- This arm joins a crankshaft to its crank pin in a small walking robot. Six of them move the legs, so all must have the same throw.
- Measure from the shaft's axis and the shoulder that the arm sits against.
- Shaft end: steel, 1.5 mm in diameter and 1.2 mm long, with a flat 0.6 mm from the axis that faces the pin.
- Crank pin: steel, 0.8 mm, parallel to the shaft and 1.6 mm from it. Its flange, 2.4 mm across and 0.3 mm thick, is soldered flat on the arm's outer face and takes the pin's bending.
- The bearing on the pin starts 1.6 mm out from the shoulder.
- A flat plate lies 5.0 mm below the shaft's axis, and the arm turns past it.
- Peak load: 7.4 mNm on the shaft, and 4.6 N on the pin at 4.1 mm from the shoulder with a further 6.5 N mm of tilt.
- Twelve a year.

Equal throw matters more than strength here, because three legs move as one rigid frame. The outline is laser-cut from 1.2 mm brass, but both holes are drilled in one jig, which sets the 1.6 mm for all the arms. The shaft's hole is then broached to a D, so the flat sets the angle while the solder flows.

The arm is as thick as the shaft end is long, so the two finish flush. The holes are 0.05 mm over shaft and pin for solder. The outline wraps them with radii of 1.6 and 1.3 mm, leaving at least 0.8 mm of wall outside and 0.55 mm between them. The tip sweeps a radius of 2.9 mm, well clear of the plate at 5.0 mm.

The peak torque puts 7.4 / 0.75 = 10 N on the round of the solder joint, or about 2 MPa. The tilting pin bends the section beside its hole with some 20 N mm, or about 50 MPa. Brass takes both and solders easily.

The part in build123d (millimetres):

```python
"""Crank web."""

import math
from build123d import *

UP = Vector(0, 0, 1)
STEEL_D = 0.8
SHEET = 0.8  # default thickness of drilled_plate; the arm is WEB_T thick
SOLDER_GAP = 0.05  # on the diameter of a soldered seat
THROW = 1.6
WEB_T = 1.2
SHAFT_END_D = 1.5
SHAFT_FLAT = 0.6
WEB_HUB_R, WEB_TIP_R = 1.6, 1.3


def on_circle(centre, radius, angle):
    return centre[0] + radius * math.cos(math.radians(angle)), centre[1] + radius * math.sin(math.radians(angle))


def drilled_plate(outline, holes, thickness=SHEET):
    with BuildPart() as plate:
        extrude(outline, amount=thickness, dir=UP)
        for at, d in holes:
            with Locations(at):
                Hole(d / 2)
    return plate.part


def d_hole(d, flat):
    """A circle with a flat on +x."""
    with BuildSketch() as hole:
        Circle(d / 2)
        with Locations((flat + d / 2, 0)):
            Rectangle(d, d, mode=Mode.SUBTRACT)
    return hole.sketch


WEB_HOLES = [((THROW, 0), STEEL_D + SOLDER_GAP)]
WEB_SEAT = (SHAFT_END_D + SOLDER_GAP, SHAFT_FLAT + SOLDER_GAP / 2)  # diameter and flat


def web_outline():
    lean = math.degrees(math.acos((WEB_HUB_R - WEB_TIP_R) / THROW))
    hub, tip = ([on_circle(centre, r, way * lean) for way in (1, -1)] for centre, r in (((0, 0), WEB_HUB_R), ((THROW, 0), WEB_TIP_R)))
    with BuildSketch() as outline:
        with BuildLine():
            ThreePointArc(hub[0], (-WEB_HUB_R, 0), hub[1])
            Line(hub[1], tip[1])
            ThreePointArc(tip[1], (THROW + WEB_TIP_R, 0), tip[0])
            Line(tip[0], hub[0])
        make_face()
    return outline.sketch


blank, seat = drilled_plate(web_outline(), WEB_HOLES, WEB_T), d_hole(*WEB_SEAT)
with BuildPart() as web:
    add(blank)
    extrude(seat, amount=WEB_T, dir=UP, mode=Mode.SUBTRACT)

result = web.part
```
